Inside a sensor hood, a 30 g radio module 40 mm wide, 52 high and 12 deep must sit right behind a window whose inner face is 36 mm in front of the hood's back plate. Its rear has two M4 threads 28 mm apart, level with two M4 screws that come through the plate from behind, 134 mm apart and central to the module. The plate has an opening 70 mm wide behind the module and no footing lower than 10 mm below the screws' line, where the opening widens to 160 mm and runs 56 mm down to the hood's floor; other nuts start 75 mm from the module's middle. It is shaken by driving, and 200 are needed yearly.

The module needs a bridge over the opening that sets its depth. A strip 20 mm wide, bent to a hat 23.5 mm high, puts the module's front at 35.5 mm, half a millimetre behind the window. The width keeps the lower edge just on the plate's footing.

The crown is 56 mm wide and takes the module on two 4.5 mm holes, 28 mm apart. Their screws go in from behind, before bracket and module enter the hood together through the plate's opening. The feet run out to 75 mm each side, past the opening and up to the neighbouring nuts. Each has a drilled 5.4 mm hole for an M4 clinch nut, because the fixing screws also come from behind and the hood's inside is out of reach.

At 30 g the load is nothing, so 1.5 mm S235 sheet serves, laser-cut with four bends and powder coated.

The part in CadQuery (millimetres):

```python
"""Radio bracket. A hat that stands on the hood's back plate, at z = 0, and holds the radio just behind the window; z points forward."""

import cadquery as cq

SIDES = (1, -1)
SKIN = 1.5
CLEAR = {3: 3.4, 4: 4.5, 5: 5.5, 6: 6.6, 8: 9, 12: 13, 20: 20.5}
CLINCH_NUT = {4: (5.4, 7.9), 5: (6.4, 8.7)}  # shank, body
HAT_SCREW_X = 67
HAT, HAT_CROWN = (2 * HAT_SCREW_X + 16, 20, 23.5), 56
RADIO_SCREWS = [(s * 14, 14) for s in SIDES]

(length, width, high), web = HAT, HAT_CROWN / 2
half = [
    (web, high),
    (web, SKIN),
    (length / 2, SKIN),
    (length / 2, 0),
    (web - SKIN, 0),
    (web - SKIN, high - SKIN),
]
bracket = (
    cq.Workplane("XZ")
    .polyline([*half, *((-x, z) for x, z in half[::-1])])
    .close()
    .extrude(width / 2, both=True)
)

# the inside radius of each bend is one thickness
bracket = (
    bracket.edges("|Y")
    .filter(lambda e: abs(e.Center().x) < HAT_CROWN and SKIN / 2 < e.Center().z < high - SKIN / 2)
    .fillet(SKIN)
)
bracket = (
    bracket.edges("|Y and (<Z or >Z)")
    .filter(lambda e: abs(e.Center().x) < HAT_CROWN)
    .fillet(2 * SKIN)
)

result = (
    bracket.faces(">Z")
    .workplane(origin=(0, 0, high))
    .pushPoints([(s * HAT_SCREW_X, 0) for s in SIDES])
    .hole(CLINCH_NUT[4][0])
    .pushPoints([(x, 0) for x, _ in RADIO_SCREWS])
    .hole(CLEAR[4])
)
```
